- One bar across the fore end of a crawler's upper deck. It joins both sides and carries the rear part of the camera's shelf.
- Positions count from the vehicle's middle. Upright 10 mm aluminium plates support it from 325 to 705 on each side. Guard tubes, 30 in diameter and centred at 720, end level with the plates' tops.
- The shelf is held by two M6 screws from above, at 269 and 621 to the right. The outer one has a support plate right below it.
- The shelf may lie up to 30 above the supports.
- Pressure domes begin 70 aft of the bar's centreline.
- Load: about 250 N from the camera unit, and 1 kN at the middle if someone steps on it.
- Sea water and deck weather.

Between the inner supports the bar spans 650 mm. A foot on the middle gives 1,000 × 650 / 4 = 162 N m, even with the ends taken as hinged. A flat bar 30 wide and 20 high has a modulus of 2,000 mm³, so it sees 81 MPa. No weld lies near the middle, where 6061-T6 yields at about 240.

I choose solid bar because the outer screw can't have a nut. The full 20 mm of height is tapped M6 at 269 and 621, where a thin tube would need inserts.

At 1,470 long it ends flush with the outsides of the guard tubes and can be welded to them and to the plates. The work is a saw cut and two jig-drilled holes, and 55 mm stays free in front of the domes.

The model, in FreeCAD:

```python
"""Cross rail."""

import FreeCAD as App
import Part
from FreeCAD import Vector

SIDES = (-1, 1)
DOWN = Vector(0, 0, -1)

GUARD_D = 30
GUARD_X = 720
w, h, length = 30, 20, 2 * GUARD_X + GUARD_D
PAN_X = 445
SHELF_BOLT_X = 176
d = 6

bar = Part.makeBox(length, w, h, Vector(-length / 2, -w / 2, -h / 2))
holes = [Part.makeCylinder(d / 2, h, Vector(PAN_X + s * SHELF_BOLT_X, 0, h / 2), DOWN) for s in SIDES]

result = bar.cut(holes)
Part.show(result)
```
